Design the side wall of a control box that hangs on a robot's pedestal; 8,000 are needed a year, for left and right. The box is 285 mm high and 240 mm deep from its back to its front rim, and back, top and floor join this wall along its edges. Top and floor have front rims of their own, 16 mm deep, which meet it in the corners. A door closes on a 7 mm wide foam seal that runs 4 to 11 mm inside the wall's outer face. One wall carries a 92 mm fan and the other a filter, each on four M4 screws 82.5 mm apart in a square, centred 170 mm from the back and 65 mm off mid-height. Two 50 mm hinge leaves, 90 mm above and below mid-height, hang a door of about 4 kg on one wall. On the other, the door's lock catches behind the front rim near mid-height, with a tongue that ends 7 mm inside the wall's outer face. The box stands indoors in workshop dust.

One part can serve both sides if it still fits after half a turn about the box's depth. The outline is symmetrical about mid-height, so the same blank works left and right. The turn also puts one vent low and the other high, and the air crosses the box diagonally.

I cut it from 1.5 mm DC01 sheet, which bends and welds easily, and brush, bend and later powder coat it. A single bend turns the front edge inward by 16 mm. That gives the seal a flat land and the lock's tongue 9 mm to hold, and stiffens the edge beside the hinges. The return stops 16.3 mm short of top and bottom, so the rims of top and floor can lie in the same plane. The wall itself runs on beside them to the full 240 mm: cut back by 4 mm with the return, it would leave a hole of about 2.5 x 15 mm behind each end of those rims, outside the seal, where dust gets in. Beside each end of the bend is a relief slit 1.5 mm wide and 4 mm deep, which the corner weld closes.

Eight slots of 68 x 4.5 mm at 9 mm pitch let the air through, about 2,400 mm² in all, and leave 4.5 mm bars as a guard. Four 4.5 mm holes take the M4 screws.

The model, in CadQuery:

```python
"""Box side."""

import cadquery as cq

CLEAR = {2: 2.2, 3: 3.4, 4: 4.5, 5: 5.5, 6: 6.6, 8: 9, 12: 13.5}
BOX_WIDE = 448
BOX_HIGH = 285
BOX_DEEP = 240
SHEET = 1.5
RETURN = 16
FAN_Y = -65
FAN_Z = 170
FAN_PITCH = 82.5


def block(x0, x1, y0, y1, z0, z1):
    return cq.Workplane("XY", origin=(x0, y0, z0)).box(x1 - x0, y1 - y0, z1 - z0, centered=False)


MID = SHEET / 2
FAN_SCREWS = [(y * FAN_PITCH / 2, z * FAN_PITCH / 2) for y in (-1, 1) for z in (-1, 1)]


def make_box_side():
    """Right or, turned over, left."""
    wall = BOX_WIDE / 2
    outer = 1.5 * SHEET + MID
    piece = (
        cq.Workplane("XZ")
        .moveTo(wall, 0)
        .lineTo(wall, BOX_DEEP - outer)
        .tangentArcPoint((wall - outer, BOX_DEEP), relative=False)
        .lineTo(wall - RETURN, BOX_DEEP)
        .lineTo(wall - RETURN, BOX_DEEP - SHEET)
        .lineTo(wall - outer, BOX_DEEP - SHEET)
        .tangentArcPoint((wall - SHEET, BOX_DEEP - outer), relative=False)
        .lineTo(wall - SHEET, 0)
        .close()
        .extrude(BOX_HIGH / 2, both=True)
    )
    for y in (-BOX_HIGH / 2, BOX_HIGH / 2 - RETURN - 0.3):
        piece = piece.cut(block(0, BOX_WIDE, y, y + RETURN + 0.3, BOX_DEEP - 2 * SHEET - 1, BOX_DEEP))
    tab = RETURN + 0.3 - SHEET  # the wall runs on beside the rims of top and floor; a relief slit parts it from the bend
    for y in (-BOX_HIGH / 2, BOX_HIGH / 2 - tab):
        piece = piece.union(block(wall - SHEET, wall, y, y + tab, BOX_DEEP - 2 * SHEET - 1, BOX_DEEP))
    fan = cq.Workplane("YZ", origin=(wall, FAN_Y, FAN_Z))
    slots = fan.rarray(9, 1, 8, 1).slot2D(68, 4.5, 90).extrude(-SHEET)
    screws = fan.pushPoints(FAN_SCREWS).circle(CLEAR[4] / 2).extrude(-SHEET)
    return piece.cut(slots).cut(screws)


result = make_box_side()
```
